- Rear wall of the operator's screen on a driverless truck. It carries the screen in front and a computer, a radio and their steel cover behind, 6.7 kg in all.
- Datum: floor on the centreline; y across, z up.
- Two square posts, 45 wide with R5 corners, centred at y ±267.5. M4 threads in them at z 1,000 and 1,160.
- The front panel ends at z 963 and 1,340, and the space behind it is to be closed.
- Screen: VESA 100 threads, M4, centred at (0, 1,156).
- Fixed from behind with M4, where no nut can be held: computer at (78, 1,214) and (222, 1,302), radio at (-192, 1,229) and (-108, 1,287), cover at (±237, 1,258).
- Cable grommets in the posts stand out at (±267.5, 1,298), 22 across. A cable with a plug up to 22 across passes at (0, 1,258).
- Indoors; 120 a year.

With 6.7 kg to carry and posts on both sides, a flat 2 mm sheet is enough. I cut it by laser from DC01 and powder coat it.

It is 570 wide: it ends at y ±285, where the posts' corner radius begins, so it lies flat and shows no loose edge. It runs from z 963 to 1,340 and closes the whole back of the front panel.

Four M4 screws hold it to the posts. The upper pair is at 1,160, almost level with the screen's centre, so the heaviest unit hangs straight between them.

Six M4 clinch nuts go into 5.4 holes. They give full threads in thin sheet and need no hand behind them. Screen and post screws pass 4.5 clearance holes. The three cable ways are 24: the outer two clear the posts' grommets, and a plug goes through the middle one with its lead already fitted.

The part in FreeCAD (millimetres):

```python
"""Screen back."""

import FreeCAD as App
import Part
from FreeCAD import Vector

SIDES = (-1, 1)  # toward -y, toward +y
CLEAR = {3: 3.4, 4: 4.5, 5: 5.5, 6: 6.6, 8: 9, 10: 11, 12: 13.5, 16: 17.5}  # screw clearance holes, ISO 273
STAND_HALF = 290
STAND_TOP = 1340
POST = 45
POST_R = 5
POST_Y = STAND_HALF - POST / 2
POST_WAY = 20
PANEL_Z = 963
PANEL_T = 2
SCREEN_Z = 1156
VESA = 100
CLINCH_HOLE = 5.4
BACK_SCREW_Z = (1000, 1160)
BOX_Z = 1258
BOX_SCREW_Y = (-237, 237)
COMPUTER, COMPUTER_Y, RADIO, RADIO_Y = (160, 100, 42), 150, (100, 70, 30), -150


def grid(width, height, at=(0, 0)):
    return [(at[0] + a * width / 2, at[1] + b * height / 2) for a in SIDES for b in SIDES]


def holes(d, points):
    return [Part.makeCylinder(d / 2, PANEL_T + 2, Vector(-1, y, z), Vector(1, 0, 0)) for y, z in points]


def unit_screws(y, z, width, height, depth=0, way=1):
    """A control unit hangs by two opposite corners of its foot; way -1 takes the other two."""
    return [(y + way * s * (width / 2 - 8), z + s * (height / 2 - 6)) for s in SIDES]


BACK_SCREWS = [(s * POST_Y, z) for s in SIDES for z in BACK_SCREW_Z]
HEAD_UNITS = {"Navigation computer": (COMPUTER_Y, BOX_Z, *COMPUTER), "Radio": (RADIO_Y, BOX_Z, *RADIO)}
HEAD_UNIT_SCREWS = [p for unit in HEAD_UNITS.values() for p in unit_screws(*unit)]
CLINCH_NUTS = [(y, BOX_Z) for y in BOX_SCREW_Y] + HEAD_UNIT_SCREWS

half = STAND_HALF - POST_R
back = Part.makeBox(PANEL_T, 2 * half, STAND_TOP - PANEL_Z, Vector(0, -half, PANEL_Z))
back = back.makeFillet(3, [e for e in back.Edges if abs(e.BoundBox.XLength - PANEL_T) < 0.01])

cutters = holes(CLEAR[4], BACK_SCREWS + grid(VESA, VESA, (0, SCREEN_Z)))  # VESA 100
cutters += holes(CLINCH_HOLE, CLINCH_NUTS)
cutters += holes(POST_WAY + 4, [(y, BOX_Z + 40) for y in (-POST_Y, POST_Y)] + [(0, BOX_Z)])

result = back.cut(cutters)
Part.show(result)
```
